This plate is the core of a walking robot's leg. It hangs on two crank pins and stands on a foot.

Datum: the middle of its lower edge; y up, z = 0 on the face toward the body.
- Lower pin, y = 191: carries 80 N in a bronze bush, 16 mm thick, whose 7 mm sleeve is pressed in from the body side. Its flange, 22 mm across and 3 mm thick, stays outside, and a collar on the pin keeps it from backing out.
- Upper pin, y = 371: the same size of bush serves as a roller. It only guides, and must be free to move 3 mm up or down.
- Both long edges sit in aluminium channels, 12 mm wide inside, whose webs are 72 mm apart. M4 screws come through them at y = 80, 245 and 410.
- Two M4 ankle bolts cross at x = ±30, y = 9.

The channels take the sideways bending. Nothing may stand above y = 500. The legs should be light, because the robot lifts one at every step. Dry halls, 10 to 30 °C; twenty a year.

With the channels taking the bending, the plate has to space the pins, hold a bush and stay light. Acetal does that and mills quickly. It is 11.8 mm thick, which slides into the 12 mm channels.

The lower hole is 15.92 mm, 0.08 under the bush, for a press fit. The load there is only 80 / (16 x 7) = 0.7 MPa.

The upper roller runs in an upright slot 16.3 mm wide. There is 4 mm below it for the 3 mm of movement, and the slot goes on 50 mm above.

Two pockets, 34 mm wide and 8 mm deep, take out about 100 g and leave a 3.8 mm skin. They stop short of the bush, which keeps a solid band 44 mm high.

The edges have M4 threads 12 mm deep. Even the drilled ends stay 4 mm from the pockets. The top is a half-round, and the plate ends at y = 467.

The model, in OpenSCAD:

```openscad
// Leg plate.

$fn = 96;
eps = 0.01;

M4 = 4;
M4_PITCH = 0.7;
M4_CLEAR = 4.5;
TAP_RUNOUT = 3;  // a blind hole is drilled this much deeper than its thread
LEAD_IN = 0.4;
POCKET_R = 8;
LOWER_Z = 217;
UPPER_Z = 397;
BUSH_D = 16;
BUSH_PRESS = 0.08;  // the pin's collar keeps the flange in
BUSH_SEAT = BUSH_D - BUSH_PRESS;
PAD_T = 2;
PLY_T = 12;
FOOT_Z = PAD_T + PLY_T;
ANKLE_Z = FOOT_Z + PLY_T;
ANKLE_BOLT_X = 30;
ANKLE_BOLT_Z = 9;
LEG_W = 72;
LEG_T = 11.8;
LEG_H = 467;
SLOT_W = BUSH_D + 0.3;
SLOT_BELOW = 4;
SLOT_ABOVE = 50;
SLOT_L = SLOT_BELOW + SLOT_ABOVE + SLOT_W;
SLOT_MIDDLE = UPPER_Z - ANKLE_Z + (SLOT_ABOVE - SLOT_BELOW) / 2;
LEG_POCKETS = [[30, 170], [214, 346]];  // above the ankle
LEG_POCKET_W = 34;
LEG_POCKET_DEEP = 8;
CHANNEL_SCREW_Z = [80, 245, 410];  // above the ankle
CHANNEL_THREAD = 12;

module blind_thread(d, pitch, deep) {
    translate([0, 0, -deep])
        cylinder(h = deep + eps, d = d);
    translate([0, 0, -deep - TAP_RUNOUT])
        cylinder(h = deep + TAP_RUNOUT, d = d - pitch);
}

module through_hole(d) {
    translate([0, 0, -eps])
        cylinder(h = LEG_T + 2 * eps, d = d);
}

module lead_in(d) {
    translate([0, 0, -eps])
        cylinder(h = LEAD_IN + eps, r1 = d / 2 + LEAD_IN + eps, r2 = d / 2);
}

module slot_ends() {
    for (side = [-1, 1])
        translate([0, SLOT_MIDDLE + side * (SLOT_L - SLOT_W) / 2, 0])
            children();
}

module outline() {
    translate([-LEG_W / 2, 0])
        square([LEG_W, LEG_H - LEG_W / 2]);
    translate([0, LEG_H - LEG_W / 2])
        circle(d = LEG_W, $fn = 192);
}

module pocket(low, high) {
    translate([0, (low + high) / 2, -eps])
        linear_extrude(LEG_POCKET_DEEP + eps)
            offset(r = POCKET_R)
                square([LEG_POCKET_W - 2 * POCKET_R, high - low - 2 * POCKET_R], center = true);
}

difference() {
    linear_extrude(LEG_T)
        outline();

    hull() slot_ends() through_hole(SLOT_W);
    hull() slot_ends() lead_in(SLOT_W);

    for (p = LEG_POCKETS)
        pocket(p[0], p[1]);

    translate([0, LOWER_Z - ANKLE_Z, 0]) {
        through_hole(BUSH_SEAT);
        lead_in(BUSH_SEAT);
    }

    for (side = [-1, 1])
        translate([side * ANKLE_BOLT_X, ANKLE_BOLT_Z, 0])
            through_hole(M4_CLEAR);

    for (side = [-1, 1], y = CHANNEL_SCREW_Z)
        translate([side * LEG_W / 2, y, LEG_T / 2])
            rotate([0, side * 90, 0])
                blind_thread(M4, M4_PITCH, CHANNEL_THREAD);
}
```
